At the end of an arm on a robot's carriage, this piece holds a cable chain's end bracket and carries the cables on toward the robot. The arm is 90 mm wide and lies on top of it; the datum is the middle of the arm's tip. The bracket lies on top under two M8 bolts put in from above, 4 and 30 mm inboard and 79 mm to the rear, and pulls with up to 300 N. A cable hood, 172 mm wide and 110 mm long, stands on top from 17 mm outboard, centred on the arm. Another M8 bolt stands up inside it, 124 mm outboard and 39 mm to the rear, to keep power and signal cables apart. 300 a year, indoors.

Arm, hood and bracket all meet one flat plane, so a plain L-shaped plate does the job. I cut it from 8 mm S235, which gives all three M8 bolts a thread as deep as their diameter without loose nuts.

The main part is 242 x 110 mm. It runs 48 mm under the arm for welding and carries the hood's full length. An ear 62 mm wide goes 40 mm further to the rear, so that the heads of the bracket's bolts stand clear of arm and hood.

The chain's 300 N act 34 mm behind the arm's edge. That is 10 N m on a 62 x 8 mm section, about 15 MPa.

Corners are rounded to 4 mm and the edges tumbled, because cables rub past them. The threads are cut after welding, so heat does not spoil them.

The part in CadQuery (millimetres):

```python
"""Chain tray. The origin is under the inboard front corner, before rounding; x points outboard, y to the rear, z up.
The middle of the arm's tip lies at (48, 55, 8)."""

import cadquery as cq

TRAY_W = 242
TRAY_L = 110
TRAY_T = 8
TRAY_R = 4
TRAY_EAR_W, TRAY_EAR_L = 62, 150
TRAY_CHAIN_HOLES = [(x, 134) for x in (18, 44)]  # for the two bolts of the chain's end bracket
TRAY_DIVIDER = (172, 94)

tray = (
    cq.Workplane("XY")
    .box(TRAY_W, TRAY_L, TRAY_T, centered=False)
    .union(cq.Workplane("XY").box(TRAY_EAR_W, TRAY_EAR_L, TRAY_T, centered=False))
    .edges("|Z")
    .fillet(TRAY_R)
    .faces(">Z")
    .workplane(origin=(0, 0, TRAY_T))
    .pushPoints([*TRAY_CHAIN_HOLES, TRAY_DIVIDER])
    .hole(8)
)

result = tray
```
